The coat bay of a wardrobe needs closing at the rear, in a way that also keeps the carcass square. x is from the partition's centre line, z from the floor panel's underside.

- The partition is 18 mm thick. A neighbouring sheet ends at x −2, and washers 20 mm across, with 3.5 mm screws on x 0, must hold both sheets.
- The right side's outer face is at x 509; nails go in at x 500.
- The top panel's upper face is at z 2,062.
- A shelf's rear edge is nailed on at z 1,747 and may bring 125 N.
- A 12 V lead enters at x 466, z 1,771, through a rubber grommet for a 10 mm hole.
- No piece may be wider than 650 mm.
- The inside face is seen.
- 600 a year.

Held round its edges, a thin sheet is very stiff in its own plane, which is what squares a carcass. I choose 3 mm fibreboard, bought with a beige face, and cut it on the router.

The sheet is 506 by 2,062 mm. Its left edge is at x 2, which leaves a 4 mm gap to the next sheet. The 3.5 mm washer screws pass through that gap without holes in either sheet, and each washer covers 8 mm of both. The right edge stops 1 mm inside the carcass's outer face, so it cannot stand proud or catch. The sheet lies on the carcass's rear edges, so its 3 mm edge can still be seen from the side.

The full height reaches over the edges of the floor and top panels, so both can be nailed. The only hole is 10 mm across, for the grommet. It is 24 mm above the shelf's nail line, so the lead comes in just over the shelf.

The part in CadQuery (millimetres):

```python
"""Narrow back.

The origin is the sheet's lower left corner, seen from the front, on its inside face: x 0 here is x 2 in the brief,
and z is the same. The constants ending in _X run from the wardrobe's left face, those ending in _Z from the floor;
NARROW_BACK_X is the sheet's left edge.
"""

import cadquery as cq

T = 18
HEIGHT = 2130
BAY, NARROW = 954, 482          # clear widths
LONG = BAY + T + NARROW
JOINT_X = BAY + 2 * T           # where the carcasses meet
LONG_X = JOINT_X + T + LONG / 2
MIDDLE_X = 1.5 * JOINT_X
NARROW_X = LONG_X + (LONG - NARROW) / 2
PARTITION_X = MIDDLE_X + (BAY + T) / 2
GLIDE_H = 4
PLINTH_H = 62
BOTTOM_Z = GLIDE_H + PLINTH_H + T
SHELF_Z = 1822
TOP_Z = HEIGHT - 2
BACK_T, BACK_H, BACK_INSET, BACK_GAP = 3, TOP_Z - BOTTOM_Z + T, 1, 4                # the gap between two backs
NARROW_BACK_X, NARROW_BACK_W = PARTITION_X + BACK_GAP / 2, NARROW + 1.5 * T - BACK_INSET - BACK_GAP / 2
LEAD_D = 10
LEAD_IN_X = NARROW_X + 216
LEAD_IN_Z = SHELF_Z + 15

result = (
    cq.Workplane("XY")
    .box(NARROW_BACK_W, BACK_T, BACK_H, centered=False)
    .copyWorkplane(cq.Workplane("XZ"))
    .pushPoints([(LEAD_IN_X - NARROW_BACK_X, LEAD_IN_Z - BOTTOM_Z + T)])
    .hole(LEAD_D)
)
```
